Above the dark, clear visor of a robot's head, an opaque cap has to complete the forehead. Heights are from the floor, x from the middle, and "ahead" is from the robot's upright middle line, which lies 6 mm in front of the axis that the head turns on. At the back the cap meets the head shell along a curved seam: 18 mm ahead at height 1,424, 3 ahead at 1,470 and 4 behind at 1,503, where the half widths are 97, 90 and 69. Below, it meets the visor's edge, which runs level at about 1,470 out to x = 35, then curves down with a 60 mm radius and reaches the head's sides, x = 97, at about 1,433; in the middle the visor's face is about 97 ahead. The cap stays on the visor for good and comes away with it when crews pull the visor off by hand. A camera behind the visor reaches height 1,455 and must see ahead. A 130 g felt hat rests on the cap. The firm builds 400 heads a year.

The visor has to be clear and polished; the forehead has to be opaque. Two pieces are simpler than masking and painting one, so the cap is a separate black PC-ABS moulding.

It is a plain 2.5 mm shell that carries on the curves of head and visor and closes at height 1,526. It needs no screws or bosses, because it is bonded to the visor's edge. A gap of 0.2 mm in height along that edge leaves room for the glue; where the edge slopes down the sides, that is 0.13 mm square to it. The joint is edge to edge with no overlapping lip, so it is the place to watch when visors are pulled off carelessly.

The lower edge stays about 15 mm above the camera, out of its view. The mould opens forwards. The lower edge therefore slopes by 4 mm over 185 mm of depth, about 1.2°, to release. The parting line follows the rear seam, and the gate is at the top, where the hat covers it.

CAD program (CadQuery, mm):

```python
"""Crown."""

import math
import cadquery as cq

PAST = 2  # a half body runs this far past its parting
HEAD = [(1240, 38, 72, 40, 2.5, -50), (1260, 56, 84, 56, 2.5, -48), (1285, 72, 93, 68, 2.5, -44), (1341, 89, 103, 84, 2.4, -38), (1388, 96, 108, 97, 2.4, -30),
        (1424, 97, 109, 103, 2.4, -18), (1470, 90, 98, 95, 2.3, -3), (1503, 69, 72, 74, 2.2, 4), (1520, 39, 38, 46, 2.1, 5), (1526, 12, 8, 18, 2, 5)]
CROWN = [(62, 1472, 60), (110, 1419)]  # the crown ends at the head's seam, its widest line
HEAD_WALL = 2.5


def eased(rows, count):
    """Rows at even steps, on curves that pass through the given ones and never overshoot them."""
    steps = [math.hypot(b[0] - a[0], max(abs(v - u) for u, v in zip(a[1:], b[1:]))) for a, b in zip(rows, rows[1:])]
    rates = [[(v - u) / h for u, v in zip(a, b)] for a, b, h in zip(rows, rows[1:], steps)]
    slopes = [rates[0], *([2 * p * q / (p + q) if p * q > 0 else 0 for p, q in zip(a, b)] for a, b in zip(rates, rates[1:])), rates[-1]]
    out = []
    for i in range(count):
        s, k = i * sum(steps) / (count - 1), 0
        while k < len(steps) - 1 and s > steps[k]:
            s, k = s - steps[k], k + 1
        t, h = s / steps[k], steps[k]
        out.append([(1 + 2 * t) * (1 - t) ** 2 * a + t * (1 - t) ** 2 * h * p + t * t * (3 - 2 * t) * b + t * t * (t - 1) * h * q
                    for a, b, p, q in zip(rows[k], rows[k + 1], slopes[k], slopes[k + 1])])
    return out


def quarter(w, d, n):
    """Control points of a quarter outline from the y axis to the x axis. n: 2 an ellipse, 4 full, 8 a box with round corners."""
    rays = [(math.sin(math.radians(a)), abs(math.cos(math.radians(a)))) for a in range(0, 91, 15)]
    unit = [(s / (s ** n + c ** n) ** (1 / n), c / (s ** n + c ** n) ** (1 / n)) for s, c in rays]
    grow = 3 / (2 + unit[1][1])
    return [(w * u * grow, d * v * grow) for u, v in unit]


def lofted(polygons, wall=0, ends=(-1, 1)):
    """A smooth solid through open sections given by their control points, or the room that it leaves inside a wall.
    A section is shut by a straight line. ends: how far the room's first and last rows lie above the body's."""
    grid = []
    for c in polygons:
        points = [(c[i - 1] + c[i] * 4 + c[i + 1]) / 6 for i in range(1, len(c) - 1)]
        grid.append([c[0], *points, c[-1]])
    last, count, wires = len(grid) - 1, len(grid[0]), []
    for k, (row, c) in enumerate(zip(grid, polygons)):
        start, end = c[0], c[-1]
        if wall:
            across = [c[min(i + 1, count - 1)] - c[max(i - 1, 0)] for i in range(count)]
            normals = [t.cross(b - a).normalized() for t, a, b in zip(across, grid[max(k - 1, 0)], grid[min(k + 1, last)])]
            row = [p - n * wall for p, n in zip(row, normals)]
            if k in (0, last):
                row = [cq.Vector(p.x, p.y, c[0].z + ends[k > 0]) for p in row]
            start = cq.Vector(row[0].x, c[0].y, row[0].z) + (c[0] - c[1]).normalized()
            end = cq.Vector(row[-1].x, c[-1].y, row[-1].z) + (c[-1] - c[-2]).normalized()
        row = [start, *row[1:-1], end]
        curve = cq.Edge.makeSpline(row, tangents=[c[1] - c[0], c[-1] - c[-2]], parameters=list(range(count)), scale=False)
        wires.append(cq.Wire.assembleEdges([curve, cq.Edge.makeLine(end, start)]))
    return cq.Solid.makeLoft(wires)


def half_section(z, points, seam):
    """Control points from seam to seam, anticlockwise; points run from the middle out to the seam as (x, depth)."""
    right = [*points[:-1], (points[-1][0], -PAST)]
    return [cq.Vector(u, seam - v, z) for u, v in [*((-u, v) for u, v in right[:0:-1]), *right]]


def head_body(wall=0):
    def section(z, w, front, back, n, seam):
        return half_section(z, [(min(u, w - 0.03 * v), v) for u, v in quarter(w, front + seam, n)], seam)
    top = cq.Plane((0, HEAD[-1][5], HEAD[-1][0] - wall - 0.1), (1, 0, 0), (0, -0.03, 1))
    body = lofted([section(*row) for row in eased(HEAD, 30)], wall, ends=(-1, -wall))
    return cq.Workplane(obj=body).cut(cq.Workplane(top).rect(400, 400).extrude(100))


def head_side():
    """All that lies in front of the head's seam."""
    seam = [(row[5] - 0.1, row[0]) for row in eased(HEAD, 30) if row[0] < HEAD[-2][0]]
    (y0, z0), (y1, z1) = seam[0], seam[-1]
    return (
        cq.Workplane("YZ", origin=(-140, 0, 0))
        .moveTo(y0, z0)
        .spline(seam[1:], includeCurrent=True)
        .lineTo(y1, 1570)
        .lineTo(-160, 1570)
        .lineTo(-160, 1200)
        .lineTo(y0, 1200)
        .close()
        .extrude(280)
    )


def brow():
    """What lies below the line between crown and visor; its outline falls on the way forward, for draft."""
    (x0, z0, radius), (x1, z1) = CROWN
    outline = (
        cq.Sketch()
        .polygon([(x0, z0), (x1, z1), (x1, 1220), (-x1, 1220), (-x1, z1), (-x0, z0), (x0, z0)])
        .vertices(">Y")
        .fillet(radius)
    )
    return (
        cq.Workplane("XZ", origin=(0, 10, 0))
        .placeSketch(outline, outline.moved(cq.Location(cq.Vector(0, -4, 185))))
        .loft(ruled=True)
    )


crown = (
    head_body()
    .intersect(head_side())
    .cut(head_body(HEAD_WALL))
    .cut(brow().translate((0, 0, 0.2)))
)

result = crown
```
